An awning's front bar runs on wheels down a sloping guide and then down an upright one, and this piece carries the track round the 60 degree turn between them, outdoors, at 8,000 a year for left and right together. The planes of the two guide ends meet in a line, the track's middle stands 110 mm from it, and depths run inboard from the guides' outer face: guides 45 mm wide and 25 mm deep, with a groove 8 mm wide and 1.5 mm deep along the middle of their front face, a cavity 39 mm wide from 1.5 to 13 mm with a 4.2 mm hole 22 mm from the end, a 31 mm track mouth, and a wheel with a 30 mm tread and a 36 mm flange at 19.6 to 21.6 mm. On the bisector, 54 mm from the line, sits a cross tube's axis; the tube comes in from the inside of the bend with its end plug fitted (a 36.6 mm round with flats 24 mm apart, flange face at 2 mm, screw holes 20 mm either side, tube from 9.5 mm), and the cloth pulls it back that way with up to 104 N.

Bending a guide is the first idea, but 22.5/110 gives 20% stretch at the outer edge, about twice what a hard aluminium extrusion bears. A casting in A380, powder coated, takes the turn instead.

The arc is 45 mm wide, with a 45 mm tongue at each end for one blind rivet. The die forms an open channel 31 mm wide, cored down to a 3 mm outer wall. A T-slot cutter then follows the arc and clears 37.5 mm behind the lips, so the flange passes with 0.75 mm on each side and stays captive.

The tube's lug is a fork that opens toward the inside of the bend, with a slot of 24.8 mm for the plug's flats. The cloth pulls the tube toward that opening, so two M4 screws hold it. Each prong carries 52 N on about 56 mm² beside its thread, 1 MPa. The lug is 6.5 mm thick for the threads' sake. The shape is symmetric about the bisector and serves left and right.

The model, in FreeCAD:

```python
"""Elbow."""

from math import asin, cos, pi, radians, sin, sqrt, tan

import FreeCAD as App
import Part
from FreeCAD import Vector

SLOPE = 30
TURN = 90 - SLOPE
ELBOW_R = 110  # middle of the track
GUIDE_W, GUIDE_D = 45, 25
GUIDE_SKIN = 1.5
CAVITY_TOP = 13
TRACK_FLOOR = CAVITY_TOP + GUIDE_SKIN
LIP_Z = 22.5
TRACK_GAP = 31
BAND_W, BAND_DEPTH = 8, 1.5  # shallow groove along the front face
DRAFT, CORE_DRAFT, POCKET_DRAFT = 1, 2, 4
PARTING = 8
WALL = 3
TONGUE_L, TONGUE_W, TONGUE_Z = 45, 38.4, 2.2
TONGUE_WEB, BAY_W, BAY_PITCH = 2.5, 8, 11.6  # three bays between four ribs
RIVET_AT = 22  # from a guide's end, inside the track
HEAD_ROOM = 37.5  # milled behind the lips
LUG_W, LUG_Z, LUG_TOP, PRONG_L = 50, 2, 8.5, 12
FORK_PLAY = 0.8
ELBOW_DROP = 56
PLUG_PLAY = 0.2
TUBE_D, TUBE_T = 40, 1.5
PLUG_D = TUBE_D - 2 * TUBE_T - 2 * PLUG_PLAY
PLUG_FLATS = 24
FLANGE_PITCH = 40
RIVET_HOLE = 4.2

ORIGIN = Vector(0, 0, 0)
UP = Vector(0, 0, 1)


def lean(depth, angle=DRAFT):
    """How far a drafted side leans in over a depth."""
    return depth * tan(radians(angle))


def parted(width, length, low, high, angle=DRAFT):
    """A bar along y at its true width at the die's parting, its two sides leaning in both ways."""
    half = width / 2
    bottom = half - lean(PARTING - low, angle)
    top = half - lean(high - PARTING, angle)
    section = [
        (-bottom, low),
        (bottom, low),
        (half, PARTING),
        (top, high),
        (-top, high),
        (-half, PARTING),
        (-bottom, low),
    ]
    wire = Part.makePolygon([Vector(x, -length / 2, z) for x, z in section])
    return Part.Face(wire).extrude(Vector(0, length, 0))


def rounded(width, length, radius, inset, z):
    """A rectangle with round corners, drawn in by an inset."""
    r = radius - inset
    arcs = []
    for i, (sx, sy) in enumerate([(1, 1), (-1, 1), (-1, -1), (1, -1)]):
        centre = Vector(sx * (width / 2 - radius), sy * (length / 2 - radius), z)
        angles = [radians(90 * i + t) for t in (0, 45, 90)]
        arcs.append([centre + Vector(r * cos(t), r * sin(t), 0) for t in angles])
    edges = []
    for arc, following in zip(arcs, arcs[1:] + arcs[:1]):
        edges.append(Part.Arc(*arc).toShape())
        edges.append(Part.LineSegment(arc[2], following[0]).toShape())
    return Part.Wire(edges)


def tapered(width, length, radius, start, end, angle):
    """A round-cornered block at its true size at the start height, leaning in towards the end height."""
    inset = lean(abs(end - start), angle)
    return Part.makeLoft(
        [rounded(width, length, radius, 0, start), rounded(width, length, radius, inset, end)],
        True,
        True,
    )


def tongue():
    """Enters a guide's cavity along y; ribbed behind, with the rivet's blind end in the middle bay"""
    long = 4 * TONGUE_L
    body = parted(TONGUE_W, long, TONGUE_Z, CAVITY_TOP).translated(Vector(0, long / 2 - 2, 0))
    end = parted(2 * TONGUE_L, long, TONGUE_Z, CAVITY_TOP)
    body = body.common(end.rotated(ORIGIN, UP, 90))
    # 2 mm chamfers on the leading corners
    corners = parted(sqrt(2) * (TONGUE_W / 2 + TONGUE_L - 2), long, TONGUE_Z, CAVITY_TOP)
    for angle in (45, -45):
        body = body.common(corners.rotated(ORIGIN, UP, angle))

    bay_top = CAVITY_TOP - TONGUE_WEB
    pocket = tapered(BAY_W, TONGUE_L - WALL, 3, TONGUE_Z, bay_top, POCKET_DRAFT)
    pocket = pocket.makeFillet(1, [e for e in pocket.Edges if abs(e.CenterOfMass.z - bay_top) < 0.01])
    pocket = pocket.translated(Vector(0, 0.5 + (TONGUE_L - WALL) / 2, 0))
    for x in (-BAY_PITCH, 0, BAY_PITCH):
        body = body.cut(pocket.translated(Vector(x, 0, 0)))
    rivet = Part.makeCylinder(RIVET_HOLE / 2, GUIDE_D, Vector(0, RIVET_AT, 0))
    return body.cut(rivet).removeSplitter()


def lug(drop):
    """The fork that takes a cross tube's plug, about the tube's axis."""
    reach = drop - GUIDE_W / 2 + 10  # its rear corners end inside the wall
    lower = tapered(LUG_W, reach + PRONG_L, 9, PARTING, LUG_Z, CORE_DRAFT)
    upper = tapered(LUG_W, reach + PRONG_L, 9, PARTING, LUG_TOP, CORE_DRAFT)
    body = lower.fuse(upper).translated(Vector(0, (reach - PRONG_L) / 2, 0))
    # the fork's gap widens away from the parting
    r = (PLUG_D + FORK_PLAY) / 2
    below, above = PARTING - LUG_Z, LUG_TOP - PARTING
    bore = Part.makeCone(r + lean(below, CORE_DRAFT), r, below, Vector(0, 0, LUG_Z)).fuse(
        Part.makeCone(r, r + lean(above, CORE_DRAFT), above, Vector(0, 0, PARTING))
    )
    mouth = Part.makeBox(PLUG_D + 1, PLUG_D, LUG_TOP, Vector(-(PLUG_D + 1) / 2, -PLUG_D, 0))
    flats = parted(PLUG_FLATS + FORK_PLAY, 2 * PLUG_D, LUG_Z, LUG_TOP, -CORE_DRAFT)
    gap = flats.common(bore).fuse(flats.common(mouth)).removeSplitter()
    body = body.cut(gap)
    for x in (-FLANGE_PITCH / 2, FLANGE_PITCH / 2):
        body = body.cut(Part.makeCylinder(2, GUIDE_D, Vector(x, 0, 0)))
    return body.removeSplitter()


def elbow_band():
    """An arc of the track: its section turned about the elbow's centre, between two drafted ends."""

    def side(z):
        return GUIDE_W / 2 - lean(abs(z - PARTING))

    lip = TRACK_GAP / 2 - lean(GUIDE_D - LIP_Z, CORE_DRAFT)
    groove = (GUIDE_D - BAND_W) / 2
    groove_floor = GUIDE_W / 2 - BAND_DEPTH
    section = [
        (-side(0), 0),
        (-side(PARTING), PARTING),
        (-side(GUIDE_D), GUIDE_D),
        (-TRACK_GAP / 2, GUIDE_D),
        (-lip, LIP_Z),
        (-HEAD_ROOM / 2, LIP_Z),
        (-HEAD_ROOM / 2, TRACK_FLOOR),
        (HEAD_ROOM / 2, TRACK_FLOOR),
        (HEAD_ROOM / 2, LIP_Z),
        (lip, LIP_Z),
        (TRACK_GAP / 2, GUIDE_D),
        (side(GUIDE_D), GUIDE_D),
        (side(groove + BAND_W), groove + BAND_W),
        (groove_floor, groove + BAND_W),
        (groove_floor, groove),
        (side(groove), groove),
        (side(PARTING), PARTING),
        (side(0), 0),
        (-side(0), 0),
    ]
    wire = Part.makePolygon([Vector(ELBOW_R + x, 0, z) for x, z in section])
    ring = Part.Face(wire).revolve(ORIGIN, UP, 360)
    half = radians(TURN / 2)
    x = 2 * ELBOW_R * sin(half)
    y = 2 * ELBOW_R * cos(half)
    wedge = Part.Face(
        Part.makePolygon([Vector(px, py, PARTING) for px, py in [(0, 0), (x, y), (-x, y), (0, 0)]])
    )
    # sliding the wedge outwards draws both of its ends in
    lower = wedge.extrude(Vector(0, lean(PARTING) / sin(half), -PARTING))
    upper = wedge.extrude(Vector(0, lean(GUIDE_D - PARTING) / sin(half), GUIDE_D - PARTING))
    return ring.common(lower.fuse(upper)).removeSplitter()


def pocket_outline(z, corner):
    """The pocket's plan at z; its corners keep their centres as their radius shrinks with the draft."""
    half = radians(TURN / 2) - (WALL + 1) / ELBOW_R
    outer = ELBOW_R + (TRACK_GAP - 1) / 2 - 3
    inner = ELBOW_R - (TRACK_GAP - 1) / 2 + 3
    a = half - asin(3 / outer)
    b = half - asin(3 / inner)

    def on_corner(radius, angle, direction):
        """A point on a corner's arc; angles run clockwise from y."""
        return Vector(
            radius * sin(angle) + corner * sin(direction),
            radius * cos(angle) + corner * cos(direction),
            z,
        )

    def flip(p):
        return Vector(-p.x, p.y, p.z)

    across = half + pi / 2
    p1 = on_corner(outer, a, a)
    p12 = on_corner(outer, a, (a + across) / 2)
    p2 = on_corner(outer, a, across)
    p3 = on_corner(inner, b, across)
    p34 = on_corner(inner, b, (across + b + pi) / 2)
    p4 = on_corner(inner, b, b + pi)
    curves = [
        Part.Arc(flip(p1), Vector(0, outer + corner, z), p1),
        Part.Arc(p1, p12, p2),
        Part.LineSegment(p2, p3),
        Part.Arc(p3, p34, p4),
        Part.Arc(p4, Vector(0, inner - corner, z), flip(p4)),
        Part.Arc(flip(p4), flip(p34), flip(p3)),
        Part.LineSegment(flip(p3), flip(p2)),
        Part.Arc(flip(p2), flip(p12), flip(p1)),
    ]
    return Part.Wire([c.toShape() for c in curves])


def elbow_casting():
    """The finished elbow, milled and drilled: a closed outer face, two walls, a tongue at each end and a lug."""
    body = elbow_band()
    for side in (1, -1):
        body = body.fuse(
            tongue()
            .rotated(ORIGIN, UP, side * 90)
            .translated(Vector(0, ELBOW_R, 0))
            .rotated(ORIGIN, UP, side * TURN / 2)
        )
    body = body.fuse(lug(ELBOW_DROP).translated(Vector(0, ELBOW_R - ELBOW_DROP, 0))).removeSplitter()
    # where the lug's top meets the wall
    corner = Part.Vertex(Vector(0, ELBOW_R - GUIDE_W / 2, LUG_TOP))
    body = body.makeFillet(1.5, [min(body.Edges, key=lambda e: e.distToShape(corner)[0])])
    floor_corner = 3 - lean(TRACK_FLOOR - WALL, CORE_DRAFT)
    pocket = Part.makeLoft([pocket_outline(TRACK_FLOOR, 3), pocket_outline(WALL, floor_corner)], True, True)
    pocket = pocket.makeFillet(1.5, [e for e in pocket.Edges if abs(e.CenterOfMass.z - WALL) < 0.01])
    return body.cut(pocket).removeSplitter()


result = elbow_casting()
Part.show(result)
```
